- Fingers hold this knob to turn a spice mill's crank. It must spin freely so that it doesn't rub the skin. z = 0 is the crank's upper face.
- Crank: 1.5 mm hard steel with a 4.5 mm hole.
- Below the crank goes a standard M3 washer: 3.2 mm bore, 7 mm across, 0.5 mm thick.
- Free space: 20 mm above the crank, 5 mm below.
- Loads: 15 N sideways while grinding, 50 N straight down when somebody leans on it.
- It must not come off without tools.
- Dry kitchen, oily fingers, antique brass look.
- 100,000 a year, put together on a small hand press.

Turned C260 brass gives the look, runs well on steel and is soft enough to peen.

The grip is 11 mm tall: a 5.8 mm stem that swells to a 7.7 mm rounded head, so the fingers don't slide off. A 1.5 mm blend softens the step between them.

The journal is 4.3 mm across in the 4.5 mm hole, and 1.9 mm long in a 1.5 mm crank. That 0.4 mm of end play keeps it free after peening, because the washer lands on the journal's end and not on the crank.

A 3.1 mm tail passes through the washer and is peened to a head 5.4 mm across and 0.9 mm high. The washer is wider than the hole, so the knob cannot pull out.

When someone leans on it, the stem's shoulder bears on the crank round the hole: 50 N over 10.5 mm² is under 5 MPa.

CAD program (OpenSCAD, mm):

```openscad
// Crank knob.

$fn = 96;

WASHER_T = 0.5;
KNOB_D = 5.8;
KNOB_H = 11;
KNOB_HEAD_D = 7.7;
KNOB_HEAD_H = 3.4;
KNOB_BLEND = 1.5;
JOURNAL_D = 4.3;
JOURNAL_L = 1.9;
TAIL_D = 3.1;
PEEN_D = 5.4;
PEEN_H = 0.9;
PEEN_CHAMFER = 0.6;
peened = true;
eps = 0.01;

r = KNOB_D / 2;
neck_z = KNOB_H - KNOB_HEAD_H;
washer_z = -JOURNAL_L - WASHER_T;

// Head arc: radius and centre from its chord and bulge
bulge = KNOB_HEAD_D / 2 - r;
head_r = (pow(bulge, 2) + pow(KNOB_HEAD_H / 2, 2)) / (2 * bulge);
head_x = KNOB_HEAD_D / 2 - head_r;
head_z = neck_z + KNOB_HEAD_H / 2;

// Blend between the neck and the head arc
dx = r + KNOB_BLEND - head_x;
dz = -sqrt(pow(head_r + KNOB_BLEND, 2) - pow(dx, 2));

// Volume of the peened head, left as a longer tail before peening
peen_r = PEEN_D / 2;
peen_end_r = peen_r - PEEN_CHAMFER;
peen_volume = PI * (pow(peen_r, 2) * (PEEN_H - PEEN_CHAMFER)
    + PEEN_CHAMFER / 3 * (pow(peen_r, 2) + peen_r * peen_end_r + pow(peen_end_r, 2)));
tail_l = WASHER_T + (peened ? 0 : peen_volume / (PI * pow(TAIL_D, 2) / 4));

// Points along an arc from angle a0 to a1, without the first one
function arc(centre, radius, a0, a1) =
    let (n = ceil(abs(a1 - a0) / 360 * $fn))
    [for (i = [1:n])
        let (a = a0 + (a1 - a0) * i / n)
        centre + radius * [cos(a), sin(a)]];

module peen() {
    rotate_extrude()
        polygon([
            [0, 0],
            [0, -PEEN_H],
            [peen_end_r, -PEEN_H],
            [peen_r, -PEEN_H + PEEN_CHAMFER],
            [peen_r, 0]
        ]);
}

module knob() {
    rotate_extrude()
        polygon(concat(
            [
                [0, KNOB_H],
                [0, -JOURNAL_L],
                [JOURNAL_D / 2, -JOURNAL_L],
                [JOURNAL_D / 2, 0],
                [r, 0],
                [r, head_z + dz]
            ],
            arc([r + KNOB_BLEND, head_z + dz], KNOB_BLEND, 180, atan2(-dz, -dx)),
            arc([head_x, head_z], head_r, atan2(dz, dx), atan2(KNOB_HEAD_H / 2, r - head_x))
        ));
}

module tail() {
    overlap = peened ? eps : 0;
    translate([0, 0, -JOURNAL_L - tail_l - overlap])
        cylinder(d = TAIL_D, h = tail_l + overlap + eps);
}

union() {
    knob();
    tail();
    if (peened)
        translate([0, 0, washer_z])
            peen();
}
```
